This body swings in a robot's wrist fork and carries the tool drive. Datum: where swing axis y and tool axis x cross; mm.

- Right: the swing reducer's turning flange at y −78, spigot 148 h7, sixteen M8 on a 166 circle.
- Left: a support bearing, 65 outside, at y 87 to 94.
- Front: the tool reducer's flange at x 147, spigot 140 h7, sixteen M6 on a 153 circle.
- A pinion shaft parallel to x at y 61.5, in 47 mm bearings between x 28 and 84, meets a mitre gear on the swing axis and a centre gear at x 96 to 108.
- A 28 mm cable bundle enters from behind and leaves through a 60 mm tube on x.
- The tube, 65 outside, turns in a seal 80 outside at x 86 to 94.
- Two cable shoes lie on a face at x 80, with four M5 at y ±13, z ±72. A 4 mm cable guard lies on the right cheek at y −35, with four M5 on a 166 circle.
- Fork faces at y −104 and 97 beside the swing axis, and at ±97 from 108 mm behind it; swing ±125°.
- Peak torques: 1,500 N m about y, 750 N m about x.
- The gear spaces hold grease. 800 a year.

Two drives and a cable bundle must share 201 mm of fork, so the body is a barrel with two unequal cheeks and an open gap between them. The gap runs from y −35 to 32, and the bundle bends freely there.

The right cheek is a drum of 92 mm radius round the 148 mm reducer bore. The left one encloses the pinion shaft; its 47 mm bore leaves 6 mm of metal toward the gap, 4.75 mm at the circlip groove and only 3 mm beside the 70 mm bore round the cable tube, from x 78 to 84. That bore stays as cast, so check its core's place before the shaft's bore is cut. Next to it, the pinion's 38 mm clearance leaves 2.5 mm to the tube's seal seat. The metal is thinnest, 2 mm, between the end of the shaft's bore and the floor of that seat, and between the bore's left side and the support bearing's shoulder. The barrel, 182 mm across, takes the tool reducer.

A356 keeps mass off the end of the arm. The undercut shape has no flat parting, so it is sand cast in a package of cores and then heat-treated. Bearing seats, spigots and flange faces are machined.

Five plugged ports let grease into the gear spaces: two for the swing reducer, two for the tool reducer and its centre gear, one for the mitre gears. The last two spaces are joined through the pinion shaft's open bearings, so they take the same grease. A pad behind the barrel has M5 threads for the guides at the cable mouth.

The model, in build123d:

```python
"""Wrist body."""

import math
from collections import namedtuple
from functools import cache
from build123d import *

STOCK = 3  # machining stock on castings
TIGHT = 0.01  # on the radius of a pressed seat
LEAD = 0.5  # lead-in chamfer
PITCH = {3: 0.5, 4: 0.7, 5: 0.8, 6: 1, 8: 1.25, 10: 1.5, 12: 1.75, 16: 2, 20: 2.5}
DRILL_POINT = 140
PLUG_D, PLUG_PITCH, PLUG_L, PLUG_COLLAR = 10, 1, 8, (14, 3)  # grease plugs: DIN 908
Reducer = namedtuple("Reducer", "label ratio kg length carrier barrel flange flange_z nose race case_screws out_screws bore grease")
REDUCER = dict(
    J1=Reducer("hollow cycloidal reducer RV-200C, 1960 N m", 34.86, 56, 100, 118, 140, 173.5, (30, 56), 8, 10, (16, 12, 158), (12, 16, 88), 58, (8, 100)),
    J2=Reducer("cycloidal reducer RV-380N, 3724 N m", 162, 44, 125, 105, 122, 147.5, (33, 63), 8, 10, (24, 12, 135), (12, 16, 75), 26, (8, 42)),
    J3=Reducer("cycloidal reducer, 2450 N m", 141, 32, 115, 95, 111, 133, (34, 56), 8, 7.5, (24, 10, 122), (16, 12, 72), 26, (8, 42)),
    J4=Reducer("hollow cycloidal reducer, 600 N m", 32.54, 15, 80, 75, 88, 109, (29, 47), 8, 7.5, (12, 8, 99), (12, 10, 55), 40, (6, 60)),
    J5=Reducer("cycloidal reducer RV-60N, 600 N m", 41, 8.9, 60, 62.5, 74, 92, (12, 26), 5, 5, (16, 8, 83), (12, 8, 44), 16, None),
    J6=Reducer("hollow cycloidal reducer, 300 N m", 21, 5.6, 56, 60, 70, 83, (12, 22), 5, 5, (16, 6, 76.5), (12, 8, 49), 40, (5, 50)))
Stage = namedtuple("Stage", "module pinion wheel width")
J6_GEARS = Stage(1.5, 19, 63, 12)
GEAR_GAP, FLOOR_GAP = 5, 3  # from a reducer's back to its centre gear, or to the machined floor behind it
SHOE_SIZE = (52, 80, 16)
SHOE_X = 80
SHOE_SCREWS = [(-13, 72), (13, 72)]
TUBE_SEAL = dict(J1=(55, 12), J4=(40, 8), J6=(40, 8))  # outer radius, width
MITRE_BACK = 28
BEARING = {"6204": (20, 47, 14), "6201": (12, 32, 10), "6004": (20, 42, 12), "6810": (50, 65, 7)}
CIRCLIP = (47, 49.5, 1.75, 1.85)  # DIN 472: bore, groove, thickness, width of the groove


def centres(stage):
    return stage.module * (stage.pinion + stage.wheel) / 2


J5_FACE = -104
SWING_R, SWING_X, GUARD_Y, CHEEK_Y, J6_FACE = 91, (84, 167), -35, (32, 94), 169
WAY = {"+x": Vector(1, 0, 0), "-x": Vector(-1, 0, 0), "+y": Vector(0, 1, 0), "-y": Vector(0, -1, 0), "+z": Vector(0, 0, 1), "-z": Vector(0, 0, -1)}
CUT = Mode.SUBTRACT


def polar(r, angle):
    return r * math.cos(math.radians(angle)), r * math.sin(math.radians(angle))


def point(axis, across, along):
    """A point from its place along an axis and its other two coordinates."""
    other = list(across)
    other.insert("xyz".index(axis), along)
    return Vector(*other)


def on(axis, places, along):
    return [point(axis, p, along) for p in places]


def circle(screws, centre=(0, 0), start=None):
    """The places of a screw circle; they straddle the first axis unless start is given."""
    count, _, radius = screws
    first = 180 / count if start is None else start
    return [(centre[0] + u, centre[1] + v) for u, v in (polar(radius, first + 360 * k / count) for k in range(count))]


def facing(origin, way, toward=None, turn=0):
    """The place whose z points that way and whose x points toward another."""
    toward = toward or ("+y" if way[1] == "x" else "+x")
    return Location(Plane(origin, x_dir=WAY[toward], z_dir=WAY[way])) * Rot(0, 0, turn)


def rect(u0, u1, v0, v1, r=0):
    return [(u0, v0, r), (u1, v0, r), (u1, v1, r), (u0, v1, r)]


def centred(width, height, r=0, centre=(0, 0)):
    return rect(centre[0] - width / 2, centre[0] + width / 2, centre[1] - height / 2, centre[1] + height / 2, r)


def path(points, closed=True):
    """Lines through (u, v) or (u, v, corner radius)."""
    spots, runs = [Vector(p[0], p[1]) for p in points], []
    for k, p in enumerate(points):
        here, r = spots[k], p[2] if len(p) > 2 else 0
        if not r:
            runs.append([here])
            continue
        a, b = (spots[k - 1] - here).normalized(), (spots[(k + 1) % len(spots)] - here).normalized()
        half = math.acos(a.dot(b)) / 2
        runs.append([here + a * (r / math.tan(half)), here + (a + b).normalized() * (r / math.sin(half) - r), here + b * (r / math.tan(half))])
    edges = []
    for k, run in enumerate(runs):
        if len(run) == 3:
            edges.append(Edge.make_three_point_arc(*run))
        ahead = runs[(k + 1) % len(runs)][0]
        if (closed or k + 1 < len(runs)) and (ahead - run[-1]).length > 1e-6:
            edges.append(Edge.make_line(run[-1], ahead))
    return Wire(edges)


def slab(axis, outline, a, b, mode=Mode.ADD, edge=0, draft=0):
    """Extrudes an outline along an axis from a to b; edge rounds the rim at b, and draft narrows it."""
    plane = {"x": Plane.YZ.offset(a), "y": Plane.XZ.offset(-a), "z": Plane.XY.offset(a)}[axis]
    sketch, way = plane * Face(outline if isinstance(outline, Wire) else path(outline)), point(axis, (0, 0), b - a)
    solid = extrude(sketch, abs(b - a), dir=way.normalized(), mode=Mode.PRIVATE).solid()
    if draft:
        solid = solid.draft(solid.faces().sort_by(Axis((0, 0, 0), way))[1:-1], Plane(plane.origin, z_dir=way), draft)
    add(solid.fillet(edge, solid.faces().sort_by(Axis((0, 0, 0), way))[-1].edges()) if edge else solid, mode=mode)


def turned(axis, profile, centre=(0, 0), mode=Mode.ADD):
    """Revolves a profile of (radius, place along the axis) or (radius, place, corner radius)."""
    origin, along, out = point(axis, centre, 0), WAY["+" + axis], WAY["-y" if axis == "x" else "-x"]
    revolve(Plane(origin, x_dir=out, z_dir=out.cross(along)) * Face(path(profile)), Axis(origin, along), mode=mode)


def drum(axis, r, a, b, centre=(0, 0), mode=Mode.ADD, bore=0, edge=0):
    turned(axis, [(bore, a), (r, a), (r, b, edge), (bore, b)], centre, mode)


Drilled = namedtuple("Drilled", "name way at d depth")
Tapped = namedtuple("Tapped", "name way at d depth fine", defaults=[0])  # fine: the pitch, if it isn't coarse
Bored = namedtuple("Bored", "name way at d depth")  # flat-bottomed, with a lead-in; here a pressed bearing seat, 0.02 under 47
Sunk = namedtuple("Sunk", "name way at d height")  # counterbore or spot face
Seat = namedtuple("Seat", "name way at inner outer height mouth", defaults=[0])  # a ring face and its walls; mouth: height of the pilot's lead-in
Faced = namedtuple("Faced", "name way at width length height")
Flank = namedtuple("Flank", "name way at along length width height")  # a slot with round ends
Rounded = namedtuple("Rounded", "name way at d radius")  # the rounded mouth of a bore
Undercut = namedtuple("Undercut", "name way at outer height bore")  # a groove in a bore of that radius, or a face behind it


def pitch_of(cut):
    return cut.fine or PITCH[cut.d]


def cutter_profile(cut):
    """The half section that a round feature takes out."""
    if isinstance(cut, (Drilled, Tapped)):
        tapped = isinstance(cut, Tapped)
        r, depth = (cut.d - pitch_of(cut)) / 2 if tapped else cut.d / 2, cut.depth + (3 * pitch_of(cut) if tapped else 0)
        thread = [(r, -cut.depth), (cut.d / 2, -cut.depth)] if tapped else []
        return [(0, -depth - r / math.tan(math.radians(DRILL_POINT / 2))), (r, -depth), *thread, (cut.d / 2, 1), (0, 1)]
    if isinstance(cut, Bored):
        return [(0, -cut.depth), (cut.d / 2, -cut.depth), (cut.d / 2, -LEAD), (cut.d / 2 + LEAD, 0), (0, 0)]
    if isinstance(cut, Sunk):
        return rect(0, cut.d / 2, 0, cut.height)
    if isinstance(cut, Rounded):
        return [(0, -cut.radius), (cut.d / 2, -cut.radius), (cut.d / 2, 0, cut.radius), (cut.d / 2 + cut.radius, 0), (cut.d / 2 + cut.radius, 1), (0, 1)]
    if isinstance(cut, Undercut):
        return rect(0, cut.outer, -cut.height, 0)
    if cut.mouth:
        return [(cut.inner, 0), (cut.outer, 0), (cut.outer, cut.mouth - 2 * LEAD), (cut.outer + 2 * LEAD, cut.mouth), (cut.outer, cut.mouth), (cut.outer, cut.height), (cut.inner, cut.height)]
    return rect(cut.inner, cut.outer, 0, cut.height)


def machine(cuts):
    """Takes machined features out of the piece being built."""
    tools = []
    for cut in cuts:
        if isinstance(cut, Faced):
            tool = Solid.extrude(Face(path(rect(-cut.width / 2, cut.width / 2, -cut.length / 2, cut.length / 2, 10))), (0, 0, cut.height))
        elif isinstance(cut, Flank):
            tool = Solid.extrude(Face(path(rect(-cut.length / 2, cut.length / 2, -cut.width / 2, cut.width / 2, cut.width / 2))), (0, 0, cut.height))
        else:
            tool = Solid.revolve(Plane.XZ * Face(path(cutter_profile(cut))), 360, Axis.Z)
        tools += [facing(p, cut.way, getattr(cut, "along", None)) * tool for p in cut.at]
    if tools:
        add(tools, mode=CUT)


def spot(place, *offset):
    return (place * Pos(*offset)).position


def grease_ports(name, way, at, reach, seat=3, bore=6):
    """The spot faces and threads of grease plugs, and their ways into the gear case."""
    seats = [Sunk(f"{name} grease plug seats", way, at, PLUG_COLLAR[0] + 2, seat)] if seat else []
    return [*seats, Tapped(f"{name} grease ports", way, at, PLUG_D, PLUG_L + 2, PLUG_PITCH), Drilled(f"{name} grease ways", way, at, bore, reach)]


R1, R2, R3, R4, R5, R6 = REDUCER.values()


def circlip_groove(way, at):
    """at lies on the bearing's face."""
    return Undercut("circlip groove", way, [Vector(at) + WAY[way] * CIRCLIP[3]], CIRCLIP[1] / 2, CIRCLIP[3], CIRCLIP[0] / 2)


J5_SEAT, J6_SEAT = J5_FACE + R5.flange_z[1], J6_FACE - R6.flange_z[1]
J6_SHAFT_Y = centres(J6_GEARS)
J6_GEAR_X = J6_FACE - R6.length - GEAR_GAP
J6_WALL = J6_GEAR_X - J6_GEARS.width - 2
J6_SHOULDER, CHEEK_BACK = 84, -48
GUARD_SCREWS = [polar(83, a) for a in (67.5, 157.5, 202.5, 292.5)]
J5_FLOOR = J5_FACE + R5.length + FLOOR_GAP
J6_PLUG_X, BARREL_SEAM = 104, 116
SHOES = [facing((SHOE_X, 0, 0), "-x", turn=turn) for turn in (0, 180)]
SHOE_THREADS = [spot(shoe, *p) for shoe in SHOES for p in SHOE_SCREWS]
SWING_CUTS = [
    Seat("J5 flange seat", "-y", [(0, J5_SEAT, 0)], 68, R5.flange + 2, 16),
    Seat("J5 pilot", "-y", [(0, J5_FLOOR, 0)], 0, R5.barrel, J5_FLOOR - J5_SEAT + 4, J5_FLOOR - J5_SEAT),
    Tapped("J5 case threads", "-y", on("y", circle(R5.case_screws), J5_SEAT), 8, 19),
    *grease_ports("J6", "-y", [(J6_PLUG_X, 2 - SWING_R, 0)], 26),
    Seat("cheek face", "+y", [(0, CHEEK_Y[1], 0)], 0, 46, STOCK),
    Sunk("mitre way", "+y", [(0, J6_SHAFT_Y + 4, 0)], 46, 30),
    Seat("inner ring relief", "+y", [(0, CHEEK_Y[1] - 11, 0)], 6, 28.5, 12),
    Seat("support bearing seat", "+y", [(0, CHEEK_Y[1] - 7, 0)], 10, BEARING["6810"][1] / 2 - TIGHT, 9, 7),
    Tapped("guard threads", "+y", on("y", GUARD_SCREWS, GUARD_Y), 5, 11),
    Seat("barrel end", "+x", [(SWING_X[1], 0, 0)], 74, SWING_R + 5, STOCK),
    Seat("J6 flange seat", "+x", [(J6_SEAT, 0, 0)], 62, R6.flange + 1, 24),
    Seat("J6 pilot", "+x", [(J6_SEAT - 33, 0, 0)], 48, R6.barrel, 37, 33),
    Seat("tube seal seat", "+x", [(J6_WALL - TUBE_SEAL["J6"][1], 0, 0)], 18, TUBE_SEAL["J6"][0], 12, TUBE_SEAL["J6"][1]),
    Tapped("J6 case threads", "+x", on("x", circle(R6.case_screws), J6_SEAT), 6, 17),
    Bored("pinion shaft bore", "-x", [(CHEEK_BACK, J6_SHAFT_Y, 0)], 47 - 2 * TIGHT, J6_SHOULDER - CHEEK_BACK),
    circlip_groove("-x", (MITRE_BACK, J6_SHAFT_Y, 0)),
    Sunk("pinion way", "-x", [(J6_GEAR_X + 2, J6_SHAFT_Y, 0)], 38, 28),
    Tapped("shoe threads", "-x", SHOE_THREADS, 5, 12),
    *grease_ports("knuckle", "+z", [(-16, J6_SHAFT_Y, 47)], 28, 5),
    *(cut for way, s in (("+z", 1), ("-z", -1)) for cut in grease_ports("J5", way, [(0, J5_FLOOR - 4, s * (R5.flange - 2))], 19)),
    *grease_ports("J6", "-z", [(J6_PLUG_X, 0, 2 - SWING_R)], 26)]


@cache
def wrist_body_casting():
    with BuildPart() as piece:
        turned("x", [(0, SWING_X[0]), (SWING_R, SWING_X[0], 10),
                     (SWING_R, BARREL_SEAM - 2), (SWING_R - 1.5, BARREL_SEAM), (SWING_R, BARREL_SEAM + 2), (SWING_R, SWING_X[1] + STOCK), (0, SWING_X[1] + STOCK)])
        slab("x", centred(76, 2 * SHOE_SIZE[1], 10), SHOE_X, SWING_X[0] + 8)  # pad of the cable shoes
        drum("y", R5.flange, J5_SEAT - STOCK, GUARD_Y)
        slab("y", [(20, -86), (110, -48), (110, 48), (20, 86)], GUARD_Y, -72, edge=6)
        slab("y", [(CHEEK_BACK, -52, 24), (110, -40), (110, 40), (CHEEK_BACK, 52, 24)], CHEEK_Y[0], 80)
        slab("y", [(CHEEK_BACK, -52, 24), (30, -46, 30), (100, -24, 10), (100, 24, 10), (30, 46, 30), (CHEEK_BACK, 52, 24)], 70, CHEEK_Y[1] - 2, edge=4)
        drum("y", 41, 85, CHEEK_Y[1] + STOCK)
        turned("x", [(0, CHEEK_BACK), (20, CHEEK_BACK), (20, 78), (16, 80), (16, 100), (0, 100)], (J6_SHAFT_Y, 0), CUT)
        drum("y", R5.barrel - STOCK, -100, J5_FLOOR - STOCK, mode=CUT, edge=2)
        turned("x", [(0, 78), (35, 78), (35, J6_WALL), (R6.barrel - STOCK - 1, J6_WALL, 4), (R6.barrel - STOCK, J6_SEAT + STOCK), (R6.flange - 2, J6_SEAT + STOCK), (R6.flange - 2, 180), (0, 180)], mode=CUT)
    return piece.part


casting = wrist_body_casting()
cuts = SWING_CUTS

with BuildPart() as piece:
    add(casting)
    machine(cuts)

result = piece.part
```
